Two 11.5 mm refrigerant hoses hang in loops down the front of a workshop cart, and this part keeps the bottoms of the loops from swinging out. The cabinet's front is a vertical wall; take its outer face and the cabinet's lower edge as datum. The hoses lie against the wall, reaching 13.2 mm out from it, and their loops end 115 mm above the edge. Side panels 469.6 mm apart close both ends, and their front edges lean out to 26.6 mm at a height of 186 mm. Three M6 screws enter the wall at a height of 14.5 mm, in the middle and 150 mm to each side. A frame tube curves up below the front corners, so stay 3 mm above the datum there. Hands reach in daily. Make 2,000 a year.

Hoses need a wide, shallow trough that is open at the top and has no sharp rim. One strip of 1.21 mm DC01, laser-cut and folded twice, gives that without any tooling once the cut edge at its top is rounded, and it can be welded to the cabinet's front.

The foot lies flat on the wall from 3 to 28 mm high and has three 6.6 mm holes for the M6 screws. Above it the face leans outward to 25.3 mm inside at the top, 186 mm up. Level with the middle of the hose at the bottom of its loop there is then about 15 mm of depth for hoses that need 13.2 mm.

The top edge is folded back 8 mm toward the wall. This makes the front of the rim a smooth bend and still leaves a 17 mm mouth. But the cut edge now faces that mouth, and a hand that reaches in scrapes along it. Left square by the laser, it could cut, so both its corners are rounded to 0.5 mm along the whole length, while the strip is still flat. That leaves 0.2 mm of the sheet's 1.21 mm between the two curves. The strip is 469.2 mm long, 0.2 mm short of the side panel at each end.

CAD program (CadQuery, mm):

```python
"""Pocket."""

import math
import cadquery as cq

SHEET = 1.21
PLATE = 3.04
SEAM = 0.2
CLEAR = {2.5: 2.7, 3: 3.4, 4: 4.5, 5: 5.5, 6: 6.6, 8: 9, 12: 12.5}
TUBE_D = 31.75
TUBE_R = TUBE_D / 2
RAIL_Z = 268
RAIL_FRONT = 312
LEAN = 10
DECK = RAIL_Z + TUBE_R
CROSS_WASHER = (18, 6.4, 1.6)  # outside, bore and thickness
SHIM_T = CROSS_WASHER[2]
CAB_X = 236
CAB_DEPTH = 229
POCKET_Z = 470
WALL_X = CAB_X - SHEET
TOE_RISE = 3
FRONT_SETBACK = (TUBE_R + PLATE + SHIM_T) / math.cos(math.radians(LEAN))


def front_y(z):
    """How far the side panels' front edges stand from the cabinet's rear, at a height z above the ground, from POCKET_Z up."""
    return RAIL_FRONT - FRONT_SETBACK - (z - RAIL_Z) * math.tan(math.radians(LEAN))


POCKET_FOOT = 28
TOE_SCREWS = [(150 * k, DECK + 14.5) for k in (-1, 0, 1)]
POCKET_LIP = 8  # turns the cut edge toward the wall
EDGE_R = 0.5  # on both corners of that edge, which hands touch

reach, top = front_y(POCKET_Z) - CAB_DEPTH - SHEET, POCKET_Z - DECK
slope = math.atan2(reach, top - POCKET_FOOT)  # of the leaning face, from upright

# The two bends, as sharp (y, z) corners on either face of the sheet
top_near = (reach, top)
top_far = (reach + SHEET * math.cos(slope) / (1 - math.sin(slope)), top + SHEET)
foot_near = (0, POCKET_FOOT)
foot_far = (SHEET, POCKET_FOOT - SHEET * math.tan(slope / 2))

pocket = (
    cq.Workplane("YZ")
    .polyline([
        (reach - POCKET_LIP, top),
        top_near,
        foot_near,
        (0, TOE_RISE),
        (SHEET, TOE_RISE),
        foot_far,
        top_far,
        (reach - POCKET_LIP, top + SHEET),
    ])
    .close()
    .extrude(WALL_X - SEAM, both=True)
)

# Inside radius is the sheet's thickness, outside radius twice that
for (y, z), radius in [
    (top_near, SHEET),
    (top_far, 2 * SHEET),
    (foot_near, 2 * SHEET),
    (foot_far, SHEET),
]:
    pocket = pocket.edges(cq.selectors.NearestToPointSelector((0, y, z))).fillet(radius)

# The cut edge at the top is rounded before the strip is folded
for z in (top, top + SHEET):
    pocket = pocket.edges(cq.selectors.NearestToPointSelector((0, reach - POCKET_LIP, z))).fillet(EDGE_R)

toe_holes = (
    cq.Workplane("XZ")
    .pushPoints([(x, z - DECK) for x, z in TOE_SCREWS])
    .circle(CLEAR[6] / 2)
    .extrude(-SHEET)
)

result = pocket.cut(toe_holes)
```
